- Closes the rear end of a gripper's motor tube under water and carries its electrical connector.
- All lengths run from the tube's end face. The tube is 36 outside with a 30 mm bore, widened to 31.2 for the first 8 mm; a ramp ends at 10.2. At 17 mm the bore begins to narrow, to 28.5 round the motor.
- Four countersunk M3 × 8 screws come in radially, 5 mm from the end.
- The motor's terminals begin 19.4 mm inside.
- The connector has an M10 × 1 thread, 9 long, a 15 mm hexagon and an O-ring that needs a flat face. It sits on the axis, and two leads pass through.
- Proof pressure is 15 bar, which pushes inward with 1.06 kN.
- Sea water outside, dry inside. It comes out for service. 50 a year.

Water pressure pushes the plug in, so a shoulder takes it rather than the screws. The head is as wide as the tube, and its ring of contact carries the 1.06 kN at about 6 MPa.

The spigot has two diameters to suit the bore. The first 8 mm are 31.05 and take the four M3 threads. Beyond that it is 29.96, with a groove for a 27 × 2 O-ring that starts 11 mm in, past the ramp. On its way there the ring, 31 mm across, passes the screw holes in the wider mouth and isn't cut.

The spigot ends at 16 mm, 1 short of where the bore narrows and 3.4 short of the terminals. The head is 13 mm long because the connector's thread runs 11 deep; a 9 mm bore goes on for the leads. The radial holes stop 2.5 mm short of that bore.

It is turned from 6061 and hard anodised.

The model, in CadQuery:

```python
"""Gripper plug. Z is the tube's axis and points into the tube from the plug. Its zero is the tube's far end, so the end face that the plug closes lies at z = -192."""

import math
import cadquery as cq

PITCH = {2: 0.4, 3: 0.5, 4: 0.7, 5: 0.8, 6: 1}
SLIP, STEP_PLAY = 0.04, 0.15  # a spigot's clearance in its bore, and under the screws
PORT_D, PORT_PITCH = 10, 1  # M10 x 1 for the connector
GLAND_DEPTH = 1.5
GLAND_WIDTH = 2.65
MOUTH_OVER = 1.2

RADIAL_THREAD = 6.7
TUBE_D = 36
TUBE_BORE = 30
TUBE_L = 192
TUBE_MOUTH, TUBE_MOUTH_L, PLUG_L, PLUG_HEAD = TUBE_BORE + MOUTH_OVER, 8, 16, 13
TUBE_SCREW_IN, TUBE_STEP_D = 5, TUBE_MOUTH - STEP_PLAY
PLUG_Z, PLUG_THREAD_L = -TUBE_L - PLUG_HEAD, 11
PLUG_SECTION = [
    (PORT_D - PORT_PITCH, PLUG_Z),
    (TUBE_D - 2 * 1, PLUG_Z),
    (TUBE_D, PLUG_Z + 1),
    (TUBE_D, -TUBE_L - 0.3),
    (TUBE_D - 2 * 0.3, -TUBE_L),
    (TUBE_STEP_D, -TUBE_L),
    (TUBE_STEP_D, TUBE_MOUTH_L - TUBE_L),
    (TUBE_BORE - SLIP, TUBE_MOUTH_L + 0.6 - TUBE_L),
    (TUBE_BORE - SLIP, PLUG_L - TUBE_L - 0.6),
    (TUBE_BORE - SLIP - 2 * 0.6, PLUG_L - TUBE_L),
    (PORT_D - PORT_PITCH, PLUG_L - TUBE_L),
]
PLUG_GROOVE = (TUBE_BORE, TUBE_BORE - 2 * GLAND_DEPTH, 11 - TUBE_L, GLAND_WIDTH)


def turned(section):
    """A piece turned about Z from (diameter, z) points."""
    return (
        cq.Workplane("XZ")
        .polyline([(d / 2, z) for d, z in section])
        .close()
        .revolve(360, (0, 0), (0, 1))
    )


def ring(groove):
    d0, d1, z, width = groove
    return cq.Workplane("XY", origin=(0, 0, z)).circle(d0 / 2).circle(d1 / 2).extrude(width)


def point_of(d):
    """Length of a 118 degree drill point."""
    return d / 2 / math.tan(math.radians(59))


def pilot_depth(m, depth):
    return depth + 2 * PITCH[m]


def tapped(m, depth):
    """A blind tapped hole under z = 0, with its pilot."""
    core, end = m - PITCH[m], pilot_depth(m, depth)
    return turned([(0, 1), (m, 1), (m, -depth), (core, -depth), (core, -end), (0, -end - point_of(core))])


port = cq.Workplane("XY", origin=(0, 0, PLUG_Z)).circle(PORT_D / 2).extrude(PLUG_THREAD_L)
plug = turned(PLUG_SECTION).cut(ring(PLUG_GROOVE)).cut(port)

tap = (
    tapped(3, RADIAL_THREAD)
    .rotate((0, 0, 0), (0, 1, 0), 90)
    .translate((TUBE_STEP_D / 2, 0, TUBE_SCREW_IN - TUBE_L))
)
for k in range(4):
    plug = plug.cut(tap.rotate((0, 0, 0), (0, 0, 1), 45 + 90 * k))

result = plug
```
